Inside the front end of a servo motor, the outer ring of a ball bearing must be held against its seat, so that the shaft stays put when a coupling is pushed on or when the motor stands shaft up with 47 N of rotor and pulley on it. Taking the hub's face as zero, the ring stands 0.1 mm proud, with a flat from 43.4 to 51 mm diameter; three M4 threads lie on a 68 mm circle, three ribs round them are bored to 80.3 mm and stand 2.6 mm high, and a shaft 31 mm across and the bearing's inner ring, 33.6 mm across, turn in the middle. The place is dry and closed, 19 mm is free behind the bearing, and 1,500 pieces a year are wanted.

A flat disc does this job, and laser cutting makes it without a tool. It is C45, 3 mm thick, tumbled to take off the burrs and zinc plated against rust in store.

The outside is 80 mm, which drops into the ribs' bore with 0.3 mm of play. The disc is therefore centred before any screw goes in, and the three 4.5 mm holes, which leave 0.25 mm all round an M4 screw, need no more accuracy than laser cutting gives.

The bore is 44 mm. It covers nearly all of the outer ring's flat and stays 5.2 mm clear of the inner ring all round, and further from the shaft.

Since the bearing stands above the hub, the disc touches the ring first and the screws pull it down onto it. A stand of 0.1 mm is too little for a narrow bearing, though: this is a 6205, and its width of 15 mm may by the normal tolerance be 0.12 mm less. Its ring would then lie 0.02 mm below the hub's face, and the disc would not clamp it. The hub's designer is therefore asked to set its face 0.1 mm lower, so that the ring stands 0.2 mm proud. The narrowest bearing then still stands 0.08 mm proud, and the seat may come out almost that much too deep before the clamp is lost. At 3 mm the plate also leaves ample room for ordinary M4 cap heads behind it. The disc itself is the same for either height of the hub's face.

The part in OpenSCAD (millimetres):

```openscad
// Bearing keeper. Z = 0 is its face on the bearing's ring, not the hub's face; Z points away from the bearing.

$fn = 96;

eps = 0.01;

clear_4 = 4.5;
keeper_d = 80;
keeper_bore = 44;
keeper_t = 3;
keeper_circle = 68;

difference() {
    cylinder(d = keeper_d, h = keeper_t);

    translate([0, 0, -eps])
        cylinder(d = keeper_bore, h = keeper_t + 2 * eps);

    for (k = [0:2])
        rotate([0, 0, 90 + 120 * k])
            translate([keeper_circle / 2, 0, -eps])
                cylinder(d = clear_4, h = keeper_t + 2 * eps);
}
```
